- Floor of a drone's cargo box, for 200 kg of spare parts in cartons.
- It lies loose on a frame of angle. Between the frame's upright sides there is 504 x 754 mm; the shelf under the edges leaves an opening of 430 x 680 mm.
- Four lashing eyes stand on the shelf, 150 mm to either side of the centre line and 358 mm from the middle toward each end. Each has a 20 mm collar and a ring 36 mm wide, set across the box.
- Wall panels 1.5 mm thick will be fitted against the frame's upright sides, to stand on three of its edges; their height follows the floor. The fourth edge, a long one, lies at the door and has no panel on it.
- In flight the cartons press with 2,000 N. In a hard landing they press with 11.8 kN, spread out.
- Damp cartons, muddy hands, 20 a year.

A light board that bears spread loads and knocks suits plywood, cut by laser and painted against damp. An aluminium sheet of the same mass would be about a quarter as thick and would sag far more.

The board is 503 x 753 mm, which leaves 0.5 mm to the frame all round, with 6 mm corner radii. Four slots of 44 x 22 mm let the lashing eyes stand on the metal shelf, so lashing forces don't pull on the wood.

I choose 9 mm. If the long shelves alone carried it over 430 mm, flight would give about 9 MPa of bending and the hard landing about 53 MPa. The end shelves relieve this. Even so, the landing comes near the strength of good plywood, so a loaded drop test must confirm the thickness. The panels on three of its edges hold the board down, and it needs no screws.

CAD program (CadQuery, mm):

```python
"""Box floor."""

import cadquery as cq

BOX_X = 510
BOX_Y = 760
ANGLE_T = 3
FLOOR_T, FLOOR_PLAY, FLOOR_CORNER = 9, 0.5, 6
EYE_X, EYE_IN, EYE_SLOT = 150, 22, (44, 22)  # lashing eyes on the end rails, and their room in the floor
QUARTERS = [(-1, -1), (1, -1), (1, 1), (-1, 1)]


def corners(x, y):
    return [(sx * x, sy * y) for sx, sy in QUARTERS]


EYES_AT = corners(EYE_X, BOX_Y / 2 - EYE_IN)

floor = (
    cq.Workplane("XY")
    .rect(BOX_X - 2 * (ANGLE_T + FLOOR_PLAY), BOX_Y - 2 * (ANGLE_T + FLOOR_PLAY))
    .extrude(FLOOR_T)
    .edges("|Z")
    .fillet(FLOOR_CORNER)
)

eye_slots = cq.Workplane("XY").pushPoints(EYES_AT).slot2D(*EYE_SLOT).extrude(FLOOR_T)

result = floor.cut(eye_slots)
```
